A quadcopter's battery is strapped on top of a flat plate and must not slide in flips. Design the layer between them.

The pack weighs up to 290 g and presses with 26 N at 9 g. Coordinates are from the craft's centre, x toward the tail:
- The plate is about 30 mm wide along its middle and 43 mm at two pairs of ears near x ±30.
- Flush screw heads, 5.4 mm across, lie at (±30.3, ±18) and (84, ±9.75). They must come out with your part in place.
- The plate has long openings each side of centre: x -22.5 to 22.5, y 3 to 7.9; and x 33.3 to 76.7, y 3.2 to 10.2. Leave them uncovered.
- A window for the battery leads ends at x -31 on the centre line.

It works outdoors, in dust and sun. We build 3,000 craft a year.

Grip and a little give are all this part provides, so it is a flat 2 mm sheet of chloroprene rubber, which stands weather. Its underside is self-adhesive, which holds it to the plate. One stroke of a cutting die makes the outline and all four openings, which suits a flat soft part.

The pad reaches from x -35.8 to 81.5 to support the pack along its length. Its front edge is drawn back to x -30.2 on the centre line, clear of the lead window. The edge dips inward at each ear and passes the screw heads by at least 0.4 mm, so the plate comes off with the pad still on it.

The rear openings match the plate's. The front ones are larger, reaching x ±30. A 6 mm spine stays along the centre, and the narrowest strip, beside the front openings, is about 3.3 mm. Corners have a 0.5 mm radius.

CAD program (FreeCAD, mm):

```python
"""Battery pad."""

import math

import FreeCAD as App
import Part
from FreeCAD import Vector

PAD_T = 2


def whole(half):
    """An outline from its right half."""
    return [*half, *((x, -y) for x, y in reversed(half) if y)]


def other_side(points):
    return [(x, -y) for x, y in points]


TOP_SLOTS = [[(-22.5, 3), (-20, 7.9), (20, 7.9), (22.5, 3)], [(33.3, 3.2), (36.8, 10.2), (72, 9.4), (76.7, 3.2)]]
PAD_OUTLINE = whole([(-30.2, 0), (-35.8, 11.5), (-33, 14.2), (-26.8, 14.8), (-25, 18), (-21.5, 18.6), (-18.5, 15), (18.5, 15), (22, 18.8), (25, 18.7), (27, 14.9),
                     (32.5, 14.9), (35.5, 17.8), (38, 16.2), (73, 14.8), (81.5, 4), (79.8, 2), (79.8, 0)])
PAD_SLOTS = [[(-30, 11.2), (-24, 11.6), (-20.7, 7.9), (20.7, 7.9), (24.3, 11.6), (30, 11.4), (25.6, 3), (-25.6, 3)], TOP_SLOTS[1]]
PAD_WINDOWS = [*PAD_SLOTS, *map(other_side, PAD_SLOTS)]
PAD_CORNER_R = 0.5


def rounded(points, radius):
    """A polygon whose corners are rounded, except the very shallow ones."""
    pts = [Vector(x, y, 0) for x, y in points]
    if sum(a.cross(b).z for a, b in zip(pts, pts[1:] + pts[:1])) < 0:
        pts.reverse()
    corners = []
    for before, at, after in zip(pts[-1:] + pts[:-1], pts, pts[1:] + pts[:1]):
        u, v = (at - before).normalize(), (after - at).normalize()
        turn = abs(math.atan2(u.cross(v).z, u.dot(v)))
        if turn > 0.1:
            run = radius * math.tan(turn / 2)
            middle = at + (v - u).normalize() * (radius / math.cos(turn / 2) - radius)
            corners.append((at - u * run, middle, at + v * run))
        elif turn > 1e-6:
            corners.append((at, None, at))
    edges = []
    for (start, middle, end), (following, _, _) in zip(corners, corners[1:] + corners[:1]):
        if middle is not None:
            edges.append(Part.Arc(start, middle, end).toShape())
        edges.append(Part.LineSegment(end, following).toShape())
    return Part.Face(Part.Wire(edges))


pad = rounded(PAD_OUTLINE, PAD_CORNER_R).extrude(Vector(0, 0, PAD_T))
for points in PAD_WINDOWS:
    pad = pad.cut(rounded(points, PAD_CORNER_R).extrude(Vector(0, 0, PAD_T)))

result = pad
Part.show(result)
```
